The turner's key acts on this gear, which drives the scroll of a lathe chuck. Places are along its own axis, measured from the chuck's axis.
- Key: 10.85 mm square, 15 mm long, entering from the rim at 100 mm. Torque 160 N m.
- Outer bearing: a sleeve from 80 to 98 mm, 27.97 mm bore when fitted.
- Inner bearing: a 12 mm hole from 51.5 mm inward, 10.5 mm deep.
- Scroll: 50 straight bevel teeth, module 3, 30° pressure angle, from 53 to 75 mm. The ratio is 5 to 1 and the cone apex lies on the chuck's axis.
- Seat: 32 mm across down to 53.5 mm, then 27 mm down to 51.5 mm.
- Retainer: a 3 mm plate at 89 mm, inner diameter 23 mm. It takes the outward thrust.
- Greased; 3,000 full tightenings.
- 4,000 a year.

At mid-face the pitch radius is 12.8 mm, so the ten teeth carry 160 / 0.0128 = 12.5 kN. That calls for a hard case on a tough core: 16MnCr5, turned from bar, socket broached, teeth milled, then case hardened and the journals ground.

The tooth tips are turned off at 31.5 mm to pass the 32 mm seat. With the separating force the side load is 14.4 kN. The pilot takes about 8.5 kN of it, which bends its 11.96 mm section to about 270 MPa at the shoulder. The head is 27.93 mm, for 0.04 mm of play.

The socket is 11 mm square and 13 mm deep. An 11.3 mm drilled hole goes 2 mm further as chip room for the broach, and a 45° mouth guides the key in. The retainer's groove is 3.3 mm wide with a 22.4 mm floor. It runs round the socket, yet still leaves 3.4 mm of steel at the square's corners.

CAD program (FreeCAD, mm):

```python
"""Pinion."""

from math import atan2, cos, hypot, pi, radians, sin, tan
import FreeCAD as App
import Part
from FreeCAD import Vector

EDGE = 0.5
JOURNAL_PLAY = 0.04
NIP = 0.03
MODULE, PINION_TEETH, CROWN_TEETH, TEETH_FROM, TEETH_D = 3, 10, 50, 53, 31.5  # the pinion's tips are turned off to pass its seat
PRESSURE_ANGLE, SHIFT = radians(30), 0.9  # both spare the roots and flanks of so few teeth
PINION_ADDENDUM = 3.25
BACKLASH = 0.2
ROLL_FROM, ROLL_TO, EASE_OFF = 15, 50, 0.035  # the involute is eased at tip and root to roll on the scroll's flat flanks
CONE_L, PINION_CONE = MODULE * hypot(PINION_TEETH, CROWN_TEETH) / 2, atan2(PINION_TEETH, CROWN_TEETH)
PINION_HALF_GAP = (pi * MODULE + BACKLASH) / 4 - SHIFT * tan(PRESSURE_ANGLE)
PINION_TIP_SLOPE = tan(PINION_CONE + atan2(PINION_ADDENDUM, CONE_L))
HEAD_D = 28
HEAD_TOP = 98
HEAD_FROM = 80
NECK_D = 22
NECK_FROM = 75
SHOULDER_D, SHOULDER_FROM, PILOT_D, PILOT_FROM = 15, 52, 12, 42
HEAD_R, PILOT_R = (HEAD_D - NIP - JOURNAL_PLAY) / 2, (PILOT_D - JOURNAL_PLAY) / 2  # the nip closes a sleeve's bore by as much
KEY_SQUARE, SOCKET_MOUTH = 11, 16.5
SOCKET_DEPTH, SOCKET_DRILL_D, SOCKET_DRILL = 13, 11.3, 15
RING_AT = 89
RING_T = 3
RING_ID = 23
RING_PLAY = 0.3
RING_SLOT = RING_T + RING_PLAY


def turned(profile):
    points = [Vector(r, 0, z) for r, z in profile]
    face = Part.Face(Part.makePolygon(points + points[:1]))
    return face.revolve(Vector(0, 0, 0), Vector(0, 0, 1), 360)


def blind_hole(drill_d, drill_depth, *mouths, point=140):
    """A hole down from z = 0 that ends in the drill's point; each mouth is a wider (diameter, depth), the widest first."""
    profile, z = [(0, 0)], 0
    for d, depth in (*mouths, (drill_d, drill_depth)):
        profile += [(d / 2, z), (d / 2, -depth)]
        z = -depth
    return turned(profile + [(0, z - drill_d / 2 / tan(radians(point / 2)))])


def involute(roll):
    """A point of a pinion's flank on the back cone, from the middle of the gap at the pitch line, and the flank's slope there."""
    pitch_r, roll = CONE_L * tan(PINION_CONE), radians(roll)
    r = pitch_r * cos(PRESSURE_ANGLE) / cos(roll)
    rolled = tan(roll) - tan(PRESSURE_ANGLE)
    angle = PINION_HALF_GAP / pitch_r + rolled - roll + PRESSURE_ANGLE + EASE_OFF * rolled**2
    return r * sin(angle), r * cos(angle) - pitch_r, roll + angle


def pinion_gap(k):
    """The flank and the depth of the round root, at the share k of the cone's length."""
    x, y, slope = involute(ROLL_FROM)
    flank = [involute(roll)[:2] for roll in range(ROLL_FROM, ROLL_TO + 1, 5)]
    return [(u * k, v * k) for u, v in flank], k * (y + x * tan(slope) - x / cos(slope))


def spline(points):
    curve = Part.BSplineCurve()
    curve.interpolate(points)
    return curve.toShape()


def tooth_gap(section, cone):
    """One gap of a straight bevel gear about z, with its apex at the origin."""
    along = Vector(sin(cone), 0, cos(cone))
    across, up = Vector(0, -1, 0), Vector(cos(cone), 0, -sin(cone))
    wires = []
    for k in ((TEETH_FROM - 1) / CONE_L, 1.03):
        flank, root = section(k)
        centre = along * (CONE_L * k)
        right = [centre + across * x + up * y for x, y in flank]
        left = [centre - across * x + up * y for x, y in flank]
        arc = Part.Arc(left[0], centre + up * root, right[0]).toShape()
        top = Part.makePolygon([right[-1], right[-1] + up, left[-1] + up, left[-1]])
        wires.append(Part.Wire([spline(left[::-1]), arc, spline(right)] + top.Edges))
    return Part.makeLoft(wires, True, True)


head, pilot, groove = HEAD_R, PILOT_R, RING_ID / 2 - RING_PLAY
blank = turned([(0, HEAD_TOP), (head - EDGE, HEAD_TOP), (head, HEAD_TOP - EDGE),
                (head, RING_AT + RING_SLOT / 2), (groove, RING_AT + RING_SLOT / 2), (groove, RING_AT - RING_SLOT / 2), (head, RING_AT - RING_SLOT / 2),
                (head, HEAD_FROM), (NECK_D / 2, HEAD_FROM), (NECK_D / 2, NECK_FROM), (TEETH_D / 2, NECK_FROM), (TEETH_D / 2, TEETH_D / 2 / PINION_TIP_SLOPE),
                (TEETH_FROM * PINION_TIP_SLOPE, TEETH_FROM), (SHOULDER_D / 2, TEETH_FROM), (SHOULDER_D / 2, SHOULDER_FROM),
                (pilot, SHOULDER_FROM), (pilot, PILOT_FROM + EDGE), (pilot - EDGE, PILOT_FROM), (0, PILOT_FROM)])
gap = tooth_gap(pinion_gap, PINION_CONE)
pinion = blank
for i in range(PINION_TEETH):
    pinion = pinion.cut(gap.rotated(Vector(0, 0, 0), Vector(0, 0, 1), (i + 0.5) * 360 / PINION_TEETH))

pinion = pinion.cut(blind_hole(SOCKET_DRILL_D, SOCKET_DRILL).translated(Vector(0, 0, HEAD_TOP)))
pinion = pinion.cut(Part.makeCone(0, SOCKET_MOUTH / 2, SOCKET_MOUTH / 2, Vector(0, 0, HEAD_TOP - SOCKET_MOUTH / 2)))
pinion = pinion.cut(Part.makeBox(KEY_SQUARE, KEY_SQUARE, SOCKET_DEPTH,
                                 Vector(-KEY_SQUARE / 2, -KEY_SQUARE / 2, HEAD_TOP - SOCKET_DEPTH)))

result = pinion.removeSplitter()
Part.show(result)
```
